Along each side of the boat's foremost hatch, the plywood hatch frame has to be bonded to the hull, but the hull is only a thin wall there and the frame's edge is 12 mm thick. We need a piece that gives the joint some width and closes it against water.

Take the underside of the hatch frame as datum. It is level. The hull's inner face is 4 mm outboard of the frame's edge there and leans outward by 17° going down. Bulkheads close both ends, 664 mm apart. The hatch opening begins 80 mm inboard of the hull, or 27 at a latch notch, and the space below it should stay free for survey gear. The hatch weighs on each side with less than 100 N; to starboard its gas spring also pushes the frame down, with up to 400 N as the lid swings, on a bracket whose pin is 96 mm inboard of the hull. Air below deck is damp and salty. One part should serve both sides; 24 a year.

This is a glue block, so I want wide faces and cheap stock: pine, ripped on a tilted blade, cut to length and sealed in epoxy.

The top is 20 mm wide: 16 of it lie under the frame for the bond, and the rest closes the gap to the hull. It stays clear of the opening and its notches. The outer face is cut at 17° to lie flat on the hull. At 30 mm deep it offers about 31 mm of bond down the slope; over the whole length, 100 N is nothing to it. Where the spring pushes, 500 N in all on only 100 mm of the length would shear it at 0.16 MPa, and pine bears over 1 even across the grain. But the spring pushes 84 mm inboard of the middle of the frame's bond, and so prises the frame off the batten: 400 N make 34 N m there, which even over 200 mm of a bond 16 wide pull at about 4 MPa, and pine splits at 2 to 3. As drawn, the joint may fail at the spring. Before the spring is fitted, a knee of 12 mm plywood must stand under the frame on each side of its bracket, reaching in as far as the opening's edge and bonded to 100 mm of the hull below the batten. The two then share 38 N m at the hull, which pull at about 1 MPa; a joint filleted in epoxy and taped with glass bears that.

The length is 662 mm, which leaves 1 mm at each end to slide it between the bulkheads. With only 0.1 there it might not go in: the epoxy coats alone add 0.1 to 0.2 at each end, and a saw cut strays by about 0.5. Thickened epoxy fills the 1 mm at each end and keeps the water out. The section is the same throughout, so turning the batten end for end makes it fit the other side.

CAD program (build123d, mm):

```python
"""Short deck batten."""

import math
from build123d import *

def tan(a):
    return math.tan(math.radians(a))


TUMBLEHOME = 17
PLY = 12
BAYS = (1184, 1860, 2800, 3740, 4680)  # a bulkhead stands under the front edge of each lid
BATTEN = (20, 30)  # across its top, and down


def batten_section(lean):
    return [(-BATTEN[0], 0), (-BATTEN[0], -BATTEN[1]), (BATTEN[1] * tan(lean), -BATTEN[1]), (0, 0)]


def batten_length(bay):
    """It fits between the bulkheads, flush with their tops; the last ends at the stern's round corner."""
    return BAYS[bay + 1] - BAYS[bay] - PLY - (15 if bay == 3 else 2)  # 1 at each end, filled with thickened epoxy


length = batten_length(0)
lean = TUMBLEHOME

with BuildPart() as batten:
    with BuildSketch(Plane.YZ):
        Polygon(*batten_section(lean), align=None)
    extrude(amount=length / 2, both=True)

result = batten.part
```
